- Three of these carry the planet gears of a small reduction stage, 900 a year in all.
- Each hangs from a steel carrier 17 mm thick, in a 7 H7 through hole on a 17.1 mm radius, with a 0.3 mm chamfer at its lower mouth. Datum: the carrier's lower face.
- The planet is 12 mm wide and turns on a drawn-cup needle bearing, 8 x 12 x 10 mm, which has no inner ring. It needs 0.3 mm of room at each end and must not drop off.
- The next wall is 22 mm below the datum.
- Worst load: the motor brake puts 81 N m on the carrier, so 1.6 kN sideways on each pin at the planet's middle. The load reverses.
- Oil, up to 95 °C.

The needles run straight on the pin, so its surface has to be as hard as a bearing ring. I turn it from 16MnCr5, case harden it, and grind raceway and shank.

The raceway is 8 mm across and 12.6 mm long, which is the planet plus its two gaps. A head 15 mm across and 1.5 mm thick closes the lower end; it is wider than the planet's 12 mm bore, so the gear can't fall. The pin ends 14.1 mm below the carrier, well clear of the wall.

Above the shoulder, a 7.04 mm shank goes 12 mm into the carrier. The press fit alone holds it, so there is no clip to lose in the oil. The shoulder sets the depth. Bending is worst there: the hole grips only above its chamfer, so 1.6 kN at 6.6 mm gives about 310 MPa in the shank, which the tough core carries.

The corner between shank and shoulder has a 0.2 mm radius, because in a sharp one the reversing load could start a crack in the hard case. The hole's chamfer clears the radius, and the peak in the corner is about 2.2 times the plain stress, nearly 700 MPa, which the hard case carries.

The model, in CadQuery:

```python
"""Planet pin. Its shoulder lies at z = 0."""

import cadquery as cq

LEAD_IN = 0.5  # chamfer at the shank's end
PLANET_NEEDLES = dict(bore=8, od=12, width=10, needle=1.5, count=15, wall=0.5)  # HK0810
PLANET_W, PLANET_END_PLAY = 12, 0.3
PIN_SHANK = (7, 12)
PIN_HEAD = (15, 1.5)
PIN_GRIP = 0.04  # the pins hang from the carrier by this fit alone, and their load reverses
PIN_CORNER_R = 0.2  # between shank and shoulder, where bending is worst; the hole's 0.3 chamfer clears it

PIN_JOURNAL_L = PLANET_W + 2 * PLANET_END_PLAY

corner = PLANET_NEEDLES["bore"] / 2 - PIN_CORNER_R

pin = (
    cq.Workplane("XY", origin=(0, 0, -PIN_JOURNAL_L - PIN_HEAD[1]))
    .circle(PIN_HEAD[0] / 2)
    .extrude(PIN_HEAD[1])
    .faces("<Z")
    .edges()
    .chamfer(0.3)
    .faces(">Z")
    .workplane()
    .circle(PLANET_NEEDLES["bore"] / 2)
    .extrude(PIN_JOURNAL_L)
    .faces(">Z")
    .workplane()
    .circle((PIN_SHANK[0] + PIN_GRIP) / 2)
    .extrude(PIN_SHANK[1])
    .faces(">Z")
    .edges()
    .chamfer(LEAD_IN)
    .edges(cq.selectors.BoxSelector((-corner, -corner, -0.1), (corner, corner, 0.1), boundingbox=True))
    .fillet(PIN_CORNER_R)
)

result = pin
```
